Inside a plug's cable neck, four clamping fingers are pushed forward and must be driven inward onto the cable. The same part keeps a rubber seal pressed in place when the clamp is removed. Distances run back from the seal's face.
- Neck bore: radius 18 mm, widening to 18.3 mm at its mouth, 32 mm back. A step 0.3 mm ahead of the seal's face, inner radius 17.15 mm, can take thrust.
- Neck windows: two, opposite each other, 13 mm wide, from 23.4 to 27 mm.
- Seal: rim 29 to 34 mm across, springs back when squeezed.
- Fingers: at 45° to the windows. Heels at radius 10.5 mm and 2.5 mm back when closed; about radius 15.4 mm when open for an 18 mm cable.
- Two posts beside the fingers, at 90° to the windows, come up to 13.5 mm.
- Thrust: about 600 N, estimated.
- 100,000 a year; fitted by pushing in.

A cone turns the fingers' forward push into grip. I slope it 0.6 mm outward per millimetre back. It starts at a throat 19.4 mm across, which passes the cable, and opens to 33.6 mm, which receives the spread heels. The body is 13 mm long and so stays clear of the posts.

PA6, injection moulded, is tough enough for the snaps. Solid plastic behind the throat would be thick, so hollows 5 mm deep with 12 ribs between them lighten it from the seal's side.

Two legs, 2 mm thick and 14 mm long, end in barbs that hook 0.7 mm into the windows and hold the seal squeezed with the clamp out. They don't take the clamping thrust: the ring moves 0.3 mm forward onto the step, which bears on 77 mm², about 8 MPa at 600 N. The mould's core reaches down the legs to form the barbs, so no slides are needed.

The model, in build123d:

```python
"""Cone ring. A ribbed cone that closes the four clamping fingers; two legs snap into the neck and keep its face at z = 0 pressed on the seal"""

from math import radians, tan
from build123d import *

WALL = 3
DRAFT = 0.6
PLAY = 0.15
SLOPE = tan(radians(DRAFT))
CATCH_W = 12
CATCH_H = 3
CATCH_BITE = 0.7
NECK_R = 22.5
NECK_BORE_R = 18
RING_TOP, RING_R, RING_L, RING_WALL, RING_RIBS, RING_HOLLOW = 45, NECK_BORE_R - PLAY, 13, 2.6, 12, 5
LEG_T, LEG_L = 2, 14
CONE_SLOPE, THROAT_R = 0.6, 9.7
LEG_END = RING_TOP - RING_L - LEG_L
HEEL_R = 10.5
HEEL_Z = 39.5


def turned(points, x=0):
    """A profile of (r, z), or (r, z, corner radius), revolved about an upright axis at x."""
    with BuildPart() as body:
        with BuildSketch(Plane.XZ) as profile:
            Polygon(*[point[:2] for point in points], align=None)
            for r, z, radius in (point for point in points if len(point) == 3):
                fillet(profile.vertices().sort_by_distance((r, z))[0], radius)
        revolve()
    return Pos(x, 0) * body.part


def leg_slabs():
    """The drafted width of the cone ring's two legs"""
    with BuildPart() as slabs, Locations((0, 0, LEG_END - RING_TOP)), PolarLocations(0, 2, 90):
        add(wedge((CATCH_W, CATCH_W + 1), RING_TOP - LEG_END))
    return slabs.part


def wedge(widths, height):
    """An upright slab toward +x whose width changes evenly with height."""
    foot, top = widths[0] / 2, widths[1] / 2
    with BuildPart() as slab:
        with BuildSketch(Plane.YZ):
            Polygon((-foot, 0), (foot, 0), (top, height), (-top, height), align=None)
        extrude(amount=NECK_R)
    return slab.part


heel_z, end = WALL + HEEL_Z - RING_TOP, LEG_END - RING_TOP
mouth_r, throat_z = HEEL_R + (heel_z + RING_L) * CONE_SLOPE, heel_z + (HEEL_R - THROAT_R) / CONE_SLOPE
brim, foot = RING_R - RING_L * SLOPE, RING_R - end * SLOPE
barb = foot + PLAY + CATCH_BITE
with BuildPart() as hollows:
    add(turned([(THROAT_R + 2, 0), (RING_R - RING_WALL, 0), (RING_R - RING_WALL - 0.1, -RING_HOLLOW), (RING_R - RING_WALL - 1.2, -RING_HOLLOW)]))
    with PolarLocations(0, RING_RIBS), Locations((0, 0, -RING_HOLLOW)):
        add(wedge((1.7, 1.5), RING_HOLLOW), mode=Mode.SUBTRACT)
with BuildPart() as ring:
    add(turned([(RING_R, 0), (RING_R - LEG_T, 0), (foot - LEG_T, end), (barb, end), (barb, end + 0.6), (foot, end + CATCH_H)]))
    add(leg_slabs(), mode=Mode.INTERSECT)
    add(turned([(THROAT_R, 0), (RING_R, 0), (brim, -RING_L), (mouth_r, -RING_L), (THROAT_R, throat_z)]))
    add(hollows.part, mode=Mode.SUBTRACT)

result = ring.part
```
